Middle section of a servo case, z 7 to 50, passing a 67×35 mm opening. Datum: servo base and case centre, x toward the output. 1,200 a year, drip-proof.

On the centre line it holds:
- motor 26×30, x -14.6, face z 38.4, 6 mm nose 2.5 high, two M2.5 17 apart; its 4.4 mm pinion meets a 25.6 mm wheel at x -0.2, z 42.5–44.5
- 3 mm gear pin above that pinion, from z 48.7; its gear is a cup, 9 mm bore, open below at z 45.3, resting at z 54
- 8 mm bush, x -0.2, floor z 39.2
- bearing 7×19×6, x 17, z 36–42, 1.4 kN
- sensor, x 17, face z 31, 13.4 mm pilot, two M2.5 23.4 apart, 1.8 mm peg at y 8.6, 1.3 high
- 6 mm lead, output end, z 18.5, in a grommet with a flange 8.8×1.2, under a clamp 18×11, two M2 12.4 apart

Board screws, M2, z 7.7: (-1, ±10.4), (24, ±6.5). Cover screws, M2.5: 57.5×28.5 above, 55.6×26.6 below. Top cover dowels, 2 mm: (9.7, 13.2), (-26.5, -7.5).

The output's dog, 6 wide, 10.9 radius, z 45–49.8, stops 100° either side of pointing at the motor, under 17.7 N m.

The awkward spot is the gear pin, which needs a foot where the motor pinion turns. I bridge the pinion with an 8 mm post on an 11 mm foot, hollowed to 6.2 mm. A window of 13.1 mm radius lets the wheel through with 0.3 mm to spare, and the post clears the cup by 0.5 mm all round.

The stop block settles the material. The dog meets it flat over 1.36 x 4.8 mm, 9.8 mm from the axis, so 17.7 N m presses with 1.8 kN, about 280 MPa. 7075-T6 yields near 500.

It is milled from billet: outside and bay from below, gear well with the bearing, bush and pin seats from above, then the lead port from the end. The motor sits in a pocket 26.05 mm across and 7.4 deep, which locates it and takes heat. Seven grooves, 0.5 mm deep, add some cooling surface, and an O-ring groove runs round the top face. The piece is anodised last, with the bearing, bush, pin and dowel seats plugged: a 10 µm coat would take about 0.01 mm off each bore, as much as the gear pin's whole press fit.

The model, in build123d:

```python
"""Main body."""

import math
from collections import namedtuple
from build123d import *

LENGTH = 64
WIDTH = 33
END_BOW, CORNER_R = 100, 2.3
BASE_SEAM, TOP_SEAM = 7, 50
GROOVES, GROOVE_PITCH, GROOVE_W, GROOVE_DEPTH = 7, 5.2, 2.2, 0.5
TOP_SCREW_X, TOP_SCREW_Y = 57.5, 28.5
LEAD_IN = 0.3
BACKLASH, CLOSE_BACKLASH = 0.03, 0.015  # off each tooth
Gear = namedtuple("Gear", "teeth module shift backlash angle", defaults=[BACKLASH, 20])
MOTOR_PINION, WHEEL_1 = Gear(12, 0.3, 0.4), Gear(84, 0.3, -0.4)
PINION_3, OUTPUT_GEAR = Gear(12, 0.8, 0.5, CLOSE_BACKLASH), Gear(31, 0.8, -0.5, CLOSE_BACKLASH)
OUT_X = LENGTH / 2 - 15
MID_X = OUT_X - OUTPUT_GEAR.module * (OUTPUT_GEAR.teeth + PINION_3.teeth) / 2
MOTOR_X = MID_X - WHEEL_1.module * (WHEEL_1.teeth + MOTOR_PINION.teeth) / 2
DECK_TOP = 42
BUSH_D = 8
BUSH_SEAT_Z = 39.2
POST_PIN_D = 3
POST_PIN_Z = 48.7
POST_PIN_FIT = 0.01
POST_D, POST_TOP = 8, 54
QUENCH_R = 0.5
LOWER_BEARING = (7, 19, 6, 10.8)
LOWER_BEARING_Z = DECK_TOP - LOWER_BEARING[2]
RING_FIT = 0.015
DOG_W = 6
STOP_ANGLE = 100
INSET_R, SCREW_LAND = 6, 1.25  # corner radius of the seal groove, before its inset is taken off; screw clearance of every outline that follows the wall
Seal = namedtuple("Seal", "bore cord inset width depth")  # an O-ring, stretched 1 to 3 % in its groove
TOP_SEAL = Seal(52, 0.8, 1.05, 1.1, 0.6)
POCKET_R, WELL_R = 3.2, 2.2
DOWELS, DOWEL_D, DOWEL_L, DOWEL_LUG_R = [(9.7, 13.2), (-26.5, -7.5)], 2, 8, 1.9
PIN_ROOM = 0.8  # below a pin in a reamed blind hole
WELL_WALL, RIM_WALL, BAY_WALL = 2.9, 2.05, 2.15
WINDOW_R = 13.1
WINDOW_TOP = 44.9
FOOT_D = 11
BEARING_WAY_D, BEARING_WAY_Z = 19.2, 41.4  # passes the stop block and leads the bearing into its seat
PINION_ROOM_D, PINION_ROOM_TOP = 6.2, 45.5
MOTOR_SEAT_D, MOTOR_SEAT = 5, 0.6  # under the heads of the motor screws
DECK_UNDER, BAY_CEILING, LEDGE_Z = 38.4, 31, 7.7
SENSOR_BORE, PEG_HOLE_D, PEG_HOLE_DEPTH = 13.4, 2, 1.7
RELIEF_FROM, RELIEF_TO, RELIEF_L = -0.3, 6.3, 19
BOARD_SCREWS, BOARD_LUG_R = [(-1, 10.4), (-1, -10.4), (24, 6.5), (24, -6.5)], 2.3
PORT_WALL_X = 27.5
BASE_SCREW_X = 55.6
BASE_SCREW_Y = 26.6
M25_CLEAR = 2.7
Tapped = namedtuple("Tapped", "d pitch depth")
TOP_TAP, BASE_TAP = Tapped(2.5, 0.45, 8), Tapped(2.5, 0.45, 6.7)
BOARD_TAP, CLAMP_TAP = Tapped(2, 0.4, 4.4), Tapped(2, 0.4, 4.4)
SENSOR_TAP = Tapped(2.5, 0.45, 6)
TAP_RUN_OUT = 2  # pitches of drilled hole under a thread
PORT_Z = 18.5
PORT_D = 7.6
CLAMP_L = 18
CLAMP_W = 11
CLAMP_SEAT_X = 29.5
CLAMP_PITCH = 12.4
CLAMP_PLAY = 0.2
FLANGE_SEAT_D = 9.4
FLANGE_SEAT = 1
MOTOR_D = 26
MOTOR_PLAY = 0.05
MOTOR_SCREW_PITCH = 17
POT_EAR_PITCH = 23.4
POT_PEG_Y = 8.6
UP = (Align.CENTER, Align.CENTER, Align.MIN)
DOWN = (Align.CENTER, Align.CENTER, Align.MAX)
TOP_SCREWS = [(i * TOP_SCREW_X / 2, j * TOP_SCREW_Y / 2) for i in (-1, 1) for j in (-1, 1)]
BASE_SCREWS = [(i * BASE_SCREW_X / 2, j * BASE_SCREW_Y / 2) for i in (-1, 1) for j in (-1, 1)]
MOTOR_SCREWS = [(MOTOR_X, j * MOTOR_SCREW_PITCH / 2) for j in (-1, 1)]
SENSOR_SCREWS = [(OUT_X, j * POT_EAR_PITCH / 2) for j in (-1, 1)]
CLAMP_SCREWS = [(j * CLAMP_PITCH / 2, 0) for j in (-1, 1)]
PORT = Plane(origin=(CLAMP_SEAT_X, 0, PORT_Z), x_dir=(0, 1, 0), z_dir=(1, 0, 0))


def level(z):
    return Plane.XY.offset(z)


def under(z):
    """The plane at height z, looking down; y is mirrored on it."""
    return Plane(origin=(0, 0, z), x_dir=(1, 0, 0), z_dir=(0, 0, -1))


def polar(r, a):
    return r * math.cos(a), r * math.sin(a)


def as_milled(radius):
    """Rounds the corners of the pocket that is being sketched to a radius that its cutter can follow."""
    offset(amount=-radius)
    offset(amount=radius)


def bowed(length, width, bow):
    """A rectangle whose ends are arcs."""
    x = length / 2 - bow + math.sqrt(bow**2 - width**2 / 4)
    with BuildSketch() as sketch:
        with BuildLine():
            ThreePointArc((x, -width / 2), (length / 2, 0), (x, width / 2))
            Line((x, width / 2), (-x, width / 2))
            ThreePointArc((-x, width / 2), (-length / 2, 0), (-x, -width / 2))
            Line((-x, -width / 2), (x, -width / 2))
        make_face()
    return sketch.sketch


def case_outline(inset=0):
    with BuildSketch() as sketch:
        add(bowed(LENGTH - 2 * inset, WIDTH - 2 * inset, END_BOW - inset))
        fillet(sketch.vertices(), CORNER_R - inset)
    return sketch.sketch


def octagon(inset, screws, radius=None):
    """Follows the wall at inset and cuts across the corners inside the screws."""
    reach = sum(screws[-1]) / math.sqrt(2) - inset - SCREW_LAND
    with BuildSketch() as sketch:
        add(bowed(LENGTH - 2 * inset, WIDTH - 2 * inset, END_BOW - inset))
        Rectangle(2 * reach, 2 * reach, rotation=45, mode=Mode.INTERSECT)
        if radius != 0:
            fillet(sketch.vertices(), radius or INSET_R - inset)
    return sketch.sketch


def lug(at, toward, radius):
    """A round-nosed lug that reaches from at to the wall."""
    with BuildSketch() as sketch:
        with Locations(Pos(*at) * Rot(Z=toward) * Pos(WIDTH / 4, 0)):
            SlotCenterToCenter(WIDTH / 2, 2 * radius)
    return sketch.sketch


def seal_groove(seal, screws):
    with BuildSketch() as sketch:
        add(octagon(seal.inset - seal.width / 2, screws))
        add(octagon(seal.inset + seal.width / 2, screws), mode=Mode.SUBTRACT)
    return sketch.sketch


def gear_well():
    """The well over the deck. It ends at the stop block, whose faces lie flat on the dog at both ends of its swing."""
    slant = math.radians(180 - STOP_ANGLE)
    apex, (dx, dy) = OUT_X + DOG_W / 2 / math.sin(slant), polar(WIDTH, slant)
    with BuildSketch() as sketch:
        add(octagon(WELL_WALL, TOP_SCREWS, 0))
        Polygon((apex, 0), (apex + dx, -dy), (LENGTH, 0), (apex + dx, dy), align=None, mode=Mode.SUBTRACT)
        add(lug(DOWELS[0], 90, DOWEL_LUG_R), mode=Mode.SUBTRACT)
        add(lug(DOWELS[1], 225, DOWEL_LUG_R), mode=Mode.SUBTRACT)
        as_milled(WELL_R)
        with Locations((OUT_X, 0)):
            Circle(BEARING_WAY_D / 2)
    return sketch.sketch


def board_bay():
    """The room under the deck, between the lugs that carry the board and the lead clamp."""
    x, y = BOARD_SCREWS[2]
    with BuildSketch() as sketch:
        add(octagon(BAY_WALL, BASE_SCREWS, 0))
        add(lug(BOARD_SCREWS[0], 90, BOARD_LUG_R), mode=Mode.SUBTRACT)
        add(lug(BOARD_SCREWS[1], -90, BOARD_LUG_R), mode=Mode.SUBTRACT)
        with Locations([(x - BOARD_LUG_R + WIDTH / 4, j * (y - BOARD_LUG_R + WIDTH / 4)) for j in (-1, 1)]):
            RectangleRounded(WIDTH / 2, WIDTH / 2, BOARD_LUG_R, mode=Mode.SUBTRACT)
        with Locations((PORT_WALL_X + WIDTH / 4, 0)):
            Rectangle(WIDTH / 2, WIDTH, mode=Mode.SUBTRACT)
        as_milled(POCKET_R)
    return sketch.sketch


def deck_relief():
    """Thins the deck between motor and sensor."""
    with BuildSketch() as sketch:
        with Locations(((RELIEF_FROM + RELIEF_TO) / 2, 0)):
            RectangleRounded(RELIEF_TO - RELIEF_FROM, RELIEF_L, POCKET_R)
    return sketch.sketch


def turned(profile, rounded=()):
    """The half section (radius, height) of a round cutter; rounded: corners to fillet, none in this piece."""
    with BuildSketch(Plane.XZ) as sketch:
        Polygon(*profile, align=None)
        for corner in rounded:
            fillet(sketch.vertices().sort_by_distance(corner)[0], QUENCH_R)
    return sketch.sketch


def seat_profile(d, depth, lead_in=LEAD_IN):
    """A flat-bottomed bore with its lead-in, from z = 0 down."""
    return [(0, 0), (0, -depth), (d / 2, -depth), (d / 2, -lead_in), (d / 2 + lead_in, 0)]


def tapped_profile(tap):
    """A blind thread at its major diameter, over its drilled hole, from z = 0 down."""
    core, drilled = (tap.d - tap.pitch) / 2, tap.depth + TAP_RUN_OUT * tap.pitch
    point = core / math.tan(math.radians(70))
    return [(0, 0), (0, -drilled - point), (core, -drilled), (core, -tap.depth), (tap.d / 2, -tap.depth), (tap.d / 2, 0)]


def cutter(profile):
    with BuildPart(mode=Mode.PRIVATE) as tool:
        revolve(turned(profile), Axis.Z)
    return tool.part


def sink(profile, plane, points):
    """Cuts a round feature into the piece at each point of a plane."""
    tool = cutter(profile)
    with Locations([plane.location * Pos(*p) for p in points]):
        add(tool, mode=Mode.SUBTRACT)


with BuildPart() as body:
    extrude(level(BASE_SEAM) * case_outline(), TOP_SEAM - BASE_SEAM)
    # Cooling grooves; the lowest hides the bottom seam
    with BuildSketch(*[level(BASE_SEAM + k * GROOVE_PITCH) for k in range(GROOVES)]):
        Rectangle(2 * LENGTH, 2 * WIDTH)
        add(case_outline(GROOVE_DEPTH), mode=Mode.SUBTRACT)
    extrude(amount=GROOVE_W, mode=Mode.SUBTRACT)
    # Gear well and seal groove
    extrude(level(DECK_TOP) * gear_well(), TOP_SEAM - DECK_TOP, mode=Mode.SUBTRACT)
    extrude(level(TOP_SEAM) * seal_groove(TOP_SEAL, TOP_SCREWS), -TOP_SEAL.depth, mode=Mode.SUBTRACT)
    # Post over the motor pinion, with a window for the first wheel
    with BuildSketch(level(DECK_TOP)):
        with Locations((MOTOR_X, 0)):
            Circle(FOOT_D / 2)
        with Locations((MID_X, 0)):
            Circle(WINDOW_R, mode=Mode.SUBTRACT)
    extrude(amount=WINDOW_TOP - DECK_TOP)
    with Locations((MOTOR_X, 0, WINDOW_TOP)):
        Cylinder(POST_D / 2, POST_TOP - WINDOW_TOP, align=UP)
    # Board bay, motor pocket and a relief between motor and sensor
    extrude(level(BASE_SEAM) * octagon(RIM_WALL, BASE_SCREWS, POCKET_R), LEDGE_Z - BASE_SEAM, mode=Mode.SUBTRACT)
    extrude(level(LEDGE_Z) * board_bay(), BAY_CEILING - LEDGE_Z, mode=Mode.SUBTRACT)
    sink(seat_profile(MOTOR_D + MOTOR_PLAY, DECK_UNDER - BAY_CEILING), under(BAY_CEILING), [(MOTOR_X, 0)])
    extrude(level(BAY_CEILING) * deck_relief(), DECK_UNDER - BAY_CEILING, mode=Mode.SUBTRACT)
    with Locations((MOTOR_X, 0, DECK_UNDER)):
        Cylinder(PINION_ROOM_D / 2, PINION_ROOM_TOP - DECK_UNDER, align=UP, mode=Mode.SUBTRACT)
    with Locations([(x, y, DECK_TOP) for x, y in MOTOR_SCREWS]):
        CounterBoreHole(M25_CLEAR / 2, MOTOR_SEAT_D / 2, MOTOR_SEAT, DECK_TOP - DECK_UNDER)
    # Seats of the 607 bearing, the sensor and its peg, the bush, the gear pin and the dowels
    with Locations((OUT_X, 0, DECK_TOP)):
        Cylinder(BEARING_WAY_D / 2, DECK_TOP - BEARING_WAY_Z, align=DOWN, mode=Mode.SUBTRACT)
        Cylinder((LOWER_BEARING[1] - RING_FIT) / 2, LOWER_BEARING[2], align=DOWN, mode=Mode.SUBTRACT)
    sink(seat_profile(SENSOR_BORE, LOWER_BEARING_Z - BAY_CEILING), under(BAY_CEILING), [(OUT_X, 0)])
    with Locations((OUT_X, POT_PEG_Y, BAY_CEILING)):
        Cylinder(PEG_HOLE_D / 2, PEG_HOLE_DEPTH, align=UP, mode=Mode.SUBTRACT)
    sink(seat_profile(BUSH_D, DECK_TOP - BUSH_SEAT_Z), level(DECK_TOP), [(MID_X, 0)])
    sink(seat_profile(POST_PIN_D - POST_PIN_FIT, POST_TOP - POST_PIN_Z + PIN_ROOM), level(POST_TOP), [(MOTOR_X, 0)])
    sink(seat_profile(DOWEL_D, DOWEL_L / 2 + PIN_ROOM), level(TOP_SEAM), DOWELS)
    # Threads
    sink(tapped_profile(TOP_TAP), level(TOP_SEAM), TOP_SCREWS)
    sink(tapped_profile(BASE_TAP), under(BASE_SEAM), BASE_SCREWS)
    sink(tapped_profile(BOARD_TAP), under(LEDGE_Z), BOARD_SCREWS)
    with Locations([(x, y, DECK_TOP) for x, y in SENSOR_SCREWS]):
        CounterBoreHole(SENSOR_TAP.d / 2, M25_CLEAR / 2, DECK_TOP - BAY_CEILING - SENSOR_TAP.depth, DECK_TOP - BAY_CEILING)
    # Lead port in the output end
    with BuildSketch(PORT):
        SlotOverall(CLAMP_L + 2 * CLAMP_PLAY, CLAMP_W + 2 * CLAMP_PLAY)
    extrude(amount=LENGTH / 2 - CLAMP_SEAT_X, mode=Mode.SUBTRACT)
    with Locations(PORT):
        Cylinder(FLANGE_SEAT_D / 2, FLANGE_SEAT, align=DOWN, mode=Mode.SUBTRACT)
        Cylinder(PORT_D / 2, CLAMP_SEAT_X - BOARD_SCREWS[2][0], align=DOWN, mode=Mode.SUBTRACT)
    sink(tapped_profile(CLAMP_TAP), PORT, CLAMP_SCREWS)

result = body.part
```
